A slide runs along an arm and is set by hand to suit the stick length. I need the piece on the slide that takes its locking knob; 24 a year.

The slide has two upright plates at right angles. Measure from their inner corner, and up from the flat top of the arm. Plate A runs across the arm and reaches past its far edge. Plate B runs along the arm for 100 mm and is 18 mm high. The arm's flat top lies from 20 to 70 mm off plate B. The knob has an M8 stud 28 mm long, turned by hand to about 3 N m, and must press on that flat. At the shortest setting your part must also run against a block on the arm, 12 mm high and 40 to 60 mm off plate B, exactly 100 mm from plate A.

A flat plate across the corner does both jobs. It is 10 mm S235, 76 x 100 mm, laser-cut and welded to both upright plates, so it is held on two sides. It lies 6 mm above the arm. That lets it slide freely, yet it overlaps the 12 mm block by 6 mm, and its far edge, 100 mm from plate A, is the stop.

The M8 thread is tapped straight through, 1.25 diameters deep. It sits 60 mm from plate B, over the flat, and 82 mm from plate A, so the stud stays 14 mm clear of the block. Lug and gap take 16 of the stud's 28 mm, which leaves 12 mm under the knob.

At 3 N m the knob presses with about 1.9 kN. Even if plate B alone held the lug, 1.9 kN at 60 mm over 1,667 mm³ would give 68 MPa.

The model, in OpenSCAD:

```openscad
// Knob lug. Plate A's inner face is at y = 0 and plate B's at x = -70; z = 0 is
// the lug's underside, 6 mm above the arm's flat top.

$fn = 96;

PLATE = 10;
THIN_PLATE = 8;
STRAP = 6;
ARM_W = 40;
HG20_HEIGHT = 30;
ARM_X = -20;
SLIDER_LENGTH = 100;
KNOB_X = -10;
KNOB_Y = 82;
ARM_OUT = ARM_X - ARM_W / 2;
SLIDER_X = ARM_OUT - HG20_HEIGHT - THIN_PLATE;
eps = 0.01;

// A rectangle from xs[0] to xs[1] and from ys[0] to ys[1].
module oblong(xs, ys) {
    translate([xs[0], ys[0]])
        square([xs[1] - xs[0], ys[1] - ys[0]]);
}

difference() {
    linear_extrude(PLATE)
        oblong([SLIDER_X + THIN_PLATE, STRAP], [0, SLIDER_LENGTH]);
    translate([KNOB_X, KNOB_Y, -eps])
        cylinder(d = 8, h = PLATE + 2 * eps);
}
```
